The control console of a lifting tool is a box of 2 mm steel sheet, closed below by a removable cover of 1.5 mm sheet. Fitters take the cover off to reach the valves and filters. I need the small part inside the box that receives a cover screw, at four places.

Datum: the side wall's inner face, at the level of the cover's upper side. The screw's axis is upright, 18 mm in from the wall. Screws are M5 × 10 with button heads, put in from below. Allow for someone leaning on the cover with 200 N at one screw. The box is coated after it is joined. Count on 1,200 a year.

Sheet of 2 mm holds only two and a half turns of an M5 thread, too few for a cover that comes off at every service. A piece of flat bar gives a proper thread and costs one saw cut.

I use S235, 30 × 6 mm and 45 mm long, welded by its 45 mm side to the wall. The screw's hole is 18 mm from the wall and 14 mm from one end. The two tabs on a wall point their long ends at each other, clear of the box's corners; one of them is the same piece turned over. The M5 thread goes right through: 6 mm is seven and a half turns, and the 10 mm screw comes out at the top, so it never bottoms.

Leaning on the cover bends the tab by 200 N × 18 mm = 3.6 N m. Its section of 45 × 6 mm has 270 mm³, so the stress in the bar at the weld is 13 MPa.

The wall is the weak spot, and sets the tab's length. It takes the same moment, and behind a 20 mm bar welded by its end, a strip of wall as wide as the bar, 20 × 2 mm, has only 13.3 mm³. That makes 270 MPa, and soft sheet may yield from 140 MPa: the wall could bend for good. Behind the 45 mm side, the strip of wall is 45 × 2 mm, with 30 mm³, and its stress 120 MPa.

CAD program (CadQuery, mm):

```python
"""Console tab. The origin is on the screw's axis, at the tab's underside; the wall's inner face is at x = 18."""

import cadquery as cq

WALL_X = 18  # from the screw's axis to the wall
TAB_END = 14  # from the screw's axis to the tab's near end
TAB_W = 30
RIB_T = 6
TAB_LEN = 45  # along the wall, which would bend behind a short weld

TAB_THREAD = 5

tab = (
    cq.Workplane("XY")
    .box(TAB_W, TAB_LEN, RIB_T, centered=False)
    .translate((WALL_X - TAB_W, -TAB_END, 0))
    .faces(">Z")
    .workplane(origin=(0, 0, RIB_T))
    .hole(TAB_THREAD)
)

result = tab
```
